At the rear of each lifting arm a 45 mm spindle points backward, and this part rolls on it by a few degrees while it carries two side plates that hold a screw jack by its trunnions. All distances run back from the spindle's shoulder. A 65 × 3 retaining ring sits at 57 mm, and between shoulder and ring there is room for two 45 × 62 × 25 needle bearings and a 52 × 78 × 2 sliding washer at each end. The trunnion axis crosses the spindle's line at 132 mm. The side plates are 12 mm thick with inner faces 106 mm apart. The jack's front is at 78 mm, and a rubber boot of 96 mm diameter hangs below it; the arm tilts up to 21° toward that boot, and up to 16° the other way, which brings the block's upper rear edge toward the jack. The trunnions pull downward with 3.9 kN, or 16 kN in a stall. Yearly need: 80, for a clean floor.

The pull acts far behind the bearings. With their centres 27 mm apart, the rear one carries 3.9 × 117/27 = 17 kN, so both seats must be truly in line. A milled S355 block, bored 62 mm right through in one set-up, gives that.

The block is 106 mm wide, so the side plates screw straight to its flanks. Each flank has four M8 threads and two 10 mm dowel holes. The dowel holes are reamed together with those of the side plates, once these are screwed on, so that both dowels line up. The dowels stand 32 mm apart, and the rear one takes about 7 kN at 3.9 kN of pull. That spacing leaves only 2 mm of wall between the rear dowel hole and the washer's recess, which I accept for the longer base.

The rear recess is 6 mm deep and takes in the washer and the retaining ring. A 10 mm chamfer on the lower rear edge keeps about 8 mm from the boot at full tilt, where a square edge would leave about 2. It also cuts through the recess's lower wall, from 4.6 mm inside the rear face. A straight wall would be open over about 35 mm at that face, with a thin edge of about 45° toward the boot. So the recess's mouth is countersunk at 90° to 88.4 mm. That is 5 mm deep and leaves the washer a seat of 1 mm, as at the front. The opening grows to about 54 mm, and the countersink also opens the 6 mm bevel on the upper rear edge, over about 42 mm. But no edge round either opening is sharper than a right angle, and both are deburred with the others. Washer and ring still sit inside.

The model, in CadQuery:

```python
"""Tail block. y runs back from the arm's pivot, with the spindle's shoulder at y = 118; x is crosswise and z up."""

import cadquery as cq

LEFT, RIGHT = -1, 1
SIDES = (LEFT, RIGHT)
LEAD_IN, TIGHT = 0.6, 0.03  # dowels are driven into holes reamed so much under size
PITCH = {4: 0.7, 5: 0.8, 6: 1, 8: 1.25, 10: 1.5, 12: 1.75, 16: 2, 20: 2.5}
CORE = {4: 3.3, 5: 4.2, 6: 5, 8: 6.8, 10: 8.5, 12: 10.2, 16: 14}
WASHER_RECESS = 1
TAIL_BEARING = (45, 62, 25)
TAIL_WASHER = (52, 78, 2)
TAIL_W, TAIL_H, TAIL_FRONT, TAIL_BACK, TAIL_RECESS, TAIL_BEVEL, TAIL_CHIN = 106, 90, 119, 179, 6, 6, 10
TAIL_MOUTH = TAIL_WASHER[1] + 0.4 + 2 * (TAIL_RECESS - WASHER_RECESS)  # countersunk down to the washer's seat, so that the chin leaves no thin edge toward the boot
CHEEK_T = 12
CHEEK_HOLE_Y = (134, 166)
CHEEK_HOLE_Z = 35
CHEEK_DOWEL_L = 26

CHEEK_SCREWS = [(y, s * CHEEK_HOLE_Z) for y in CHEEK_HOLE_Y for s in SIDES]
CHEEK_DOWELS = [(y, 0) for y in CHEEK_HOLE_Y]


def about(size):
    return -size / 2, size / 2


def drill(side, points, d, depth):
    """Holes into the left or right face."""
    face = cq.Workplane("YZ", origin=(side * TAIL_W / 2, 0, 0))
    return face.pushPoints(points).circle(d / 2).extrude(-side * depth)


def tap(side, points, size, depth):
    """Blind tapped holes, drilled two pitches deeper."""
    return drill(side, points, size, depth).union(drill(side, points, CORE[size], depth + 2 * PITCH[size]))


low, high = about(TAIL_H)
tail = (
    cq.Workplane("YZ")
    .polyline([(TAIL_FRONT, low), (TAIL_BACK - TAIL_CHIN, low), (TAIL_BACK, low + TAIL_CHIN), (TAIL_BACK, high - TAIL_BEVEL), (TAIL_BACK - TAIL_BEVEL, high), (TAIL_FRONT, high)])
    .close()
    .extrude(TAIL_W / 2, both=True)
)

# bearing bore with a washer recess at each end
bore_r = TAIL_BEARING[1] / 2
washer_r = (TAIL_WASHER[1] + 0.4) / 2
front_seat, back_seat = TAIL_FRONT + WASHER_RECESS, TAIL_BACK - TAIL_RECESS
bore = (
    cq.Workplane("XY")
    .polyline([
        (0, TAIL_FRONT),
        (washer_r, TAIL_FRONT),
        (washer_r, front_seat),
        (bore_r + LEAD_IN, front_seat),
        (bore_r, front_seat + LEAD_IN),
        (bore_r, back_seat - LEAD_IN),
        (bore_r + LEAD_IN, back_seat),
        (washer_r, back_seat),
        (washer_r, back_seat + WASHER_RECESS),
        (TAIL_MOUTH / 2, TAIL_BACK),
        (0, TAIL_BACK),
    ])
    .close()
    .revolve(360, (0, 0, 0), (0, 1, 0))
)
tail = tail.cut(bore)

for s in SIDES:
    tail = tail.cut(tap(s, CHEEK_SCREWS, 8, 20))
    tail = tail.cut(drill(s, CHEEK_DOWELS, 10 - TIGHT, CHEEK_DOWEL_L - CHEEK_T + 2))

result = tail
```
